In a small vertical lift, this part joins a ball nut to the carriage above it. Datum: the screw's axis and the carriage's flat underside.

Requirements:
- Carriage: M4 threads at (±18.5, ±13) mm. Their screws are reached only from below.
- Ball nut: 28 mm long, hanging flange-up. The flange is 24 x 37 mm, with four M4 clearance holes on a 29 mm circle at 60°, 120°, 240° and 300°.
- Screw: 12 mm. With the lift down it ends 13 mm above the datum, and a pulley on it has its top 50 mm below the datum.
- Travel: 30 mm up, plus 1 mm past each end. The nut must stay on the screw and off the pulley.
- The nut must be able to find the screw's axis, up to 0.7 mm off, before it is fixed.
- Force: 2,000 N up or down. Dry air.
- Yearly need: 100.

Height comes first. At the top, 31 mm up, the screw ends 18 mm below the carriage, so the nut's flange must hang at least that low. At the bottom the pulley is 49 mm away and the nut takes 28, so 21 mm is the limit. I choose 19.

The block is milled from 6061 plate, 48 x 38 mm. A 26 mm wide middle keeps the full height and takes the nut's four M4 threads, 8.5 mm deep. Two 9 mm ears at the top take the carriage screws, whose heads sit beside the boss and can be reached from below.

The ear holes are 5.5 mm for M4, which gives 0.75 mm of float each way. Each of these screws needs a 9 mm washer: its 7 mm head alone would barely cover the edge of a hole that far off centre, and would sink into the aluminium. At full float the washer still clears the boss by 0.25 mm. The screws are tightened last, once the nut has centred itself. Under 2,000 N an ear bends with 1,000 × 5.5 N mm over 38 x 9 mm, about 11 MPa. The 14 mm bore clears the screw.

The part in CadQuery (millimetres):

```python
"""Nut mount. It floats on its four screws, which are tightened last, with the lift down: so the nut finds the screw's axis.

The z axis is the screw's; z = 0 is the face on the nut's flange, and the carriage's underside is at z = 19.
"""

import math
import cadquery as cq

PITCH = {2: 0.4, 2.5: 0.45, 3: 0.5, 4: 0.7, 5: 0.8, 6: 1, 8: 1.25}
DRILL_POINT = 140
SCREW_ROOM_D = 14
NUT_SCREW_R = 14.5
NUT_SCREW_ANGLES = (60, 120, 240, 300)
MOUNT_L = 48
MOUNT_W = 38
MOUNT_H = 19
MOUNT_BOSS = 26
MOUNT_EAR = 9
MOUNT_SCREWS = (37, 26)
MOUNT_FLOAT = 0.75


def polar(r, angle):
    return r * math.cos(math.radians(angle)), r * math.sin(math.radians(angle))


NUT_SCREWS = [polar(NUT_SCREW_R, a) for a in NUT_SCREW_ANGLES]


def point_of(d):
    return d / 2 / math.tan(math.radians(DRILL_POINT / 2))


def tapped(d, depth):
    """A blind thread, drilled three pitches deeper."""
    core, end = d - PITCH[d], depth + 3 * PITCH[d]
    return (
        cq.Workplane("XZ")
        .polyline([
            (0, 0),
            (d / 2, 0),
            (d / 2, depth),
            (core / 2, depth),
            (core / 2, end),
            (0, end + point_of(core)),
        ])
        .close()
        .revolve(360, (0, 0, 0), (0, 1, 0))
    )


boss = cq.Workplane("XY").rect(MOUNT_BOSS, MOUNT_W).extrude(MOUNT_H)
nut_screws = cq.Workplane("XY").pushPoints(NUT_SCREWS).eachpoint(tapped(4, 8.5).val())
mount_screws = (
    cq.Workplane("XY")
    .rarray(*MOUNT_SCREWS, 2, 2)
    .circle(4 / 2 + MOUNT_FLOAT)
    .extrude(MOUNT_H)
)

mount = (
    cq.Workplane("XY", origin=(0, 0, MOUNT_H))
    .rect(MOUNT_L, MOUNT_W)
    .extrude(-MOUNT_EAR)
    .edges("|Z")
    .fillet(3)
    .union(boss)
    .cut(cq.Workplane("XY").circle(SCREW_ROOM_D / 2).extrude(MOUNT_H))
    .cut(nut_screws)
    .cut(mount_screws)
)

result = mount
```
